Window in the nose of a warehouse robot. It hides a depth camera and keeps dust out.

- Datum: the upright axis of the nose's arc, at floor level. From 146 mm above the floor upward, the nose's outer face is a cylinder of 504 mm radius; below that it swells out to 507 mm.
- The opening is 128 × 15 mm with 6 mm corners, centred straight ahead at a height of 158 mm.
- Three camera lenses, 11 mm across and 30 mm apart, look out 157 mm above the floor. Their fronts are 494 mm from the axis.
- The cover's lip lies about 169 mm above the floor; the window must stay below it.
- The camera must see through it without distortion, while people should see a dark band.
- Indoor use; it gets wiped and sometimes knocked.
- 1,500 a year.

Polycarbonate takes knocks, and a tint hides the camera. Injection moulding gives the curve and the smooth faces in one step. Bare polycarbonate scratches when it is wiped, though, and scratches blur the camera's view. So the outer face gets a clear hard coat, about 5 µm thick, which is sprayed on after moulding and cured under UV light. The inner face stays bare, for the glue.

The window lies on the outside of the nose, so it is a plain curved plate without a step. Its inner face has the nose's 504 mm radius and its outer face 506.2 mm. The 2.2 mm thickness is the same all over, so the plate bends the camera's view very little.

At 134 × 21 mm, it laps the opening by 3 mm all round. That gives about 850 mm² to bond, and no screw head comes near the view. The top edge ends at 168.5 mm, just under the cover's lip. The 9 mm corners are the opening's 6 mm plus the lap, so the bonded border keeps its width round the corners.

The part in FreeCAD (millimetres):

```python
"""Sensor window. The origin is the robot's centre at floor level, and the nose points to -y; the axis of its arc stands at y = -24.5."""

import FreeCAD as App
import Part
from FreeCAD import Vector

LENGTH = 1095
HEIGHT = 195
BUMPER_T = 9
NOSE_R = 514  # both ends are arcs, struck a little off the centre
NOSE_Y = -(LENGTH / 2 - BUMPER_T - NOSE_R)
BROW_R = 504
WINDOW_W = 134
WINDOW_H = 21
WINDOW_Z = 158
WINDOW_T = 2.2  # the outer face's clear hard coat, about 0.005, is not drawn


def nose_ring(inner, outer):
    base = Vector(0, NOSE_Y, 0)
    return Part.makeCylinder(outer, HEIGHT, base).cut(Part.makeCylinder(inner, HEIGHT, base))


def window_prism(start, end):
    """The window's rounded outline, from y = -start to y = -end."""
    box = Part.makeBox(WINDOW_W, end - start, WINDOW_H,
                       Vector(-WINDOW_W / 2, -end, WINDOW_Z - WINDOW_H / 2))
    corners = [e for e in box.Edges if e.BoundBox.YLength > 1]
    return box.makeFillet(9, corners)


result = nose_ring(BROW_R, BROW_R + WINDOW_T).common(window_prism(500, 560))
Part.show(result)
```
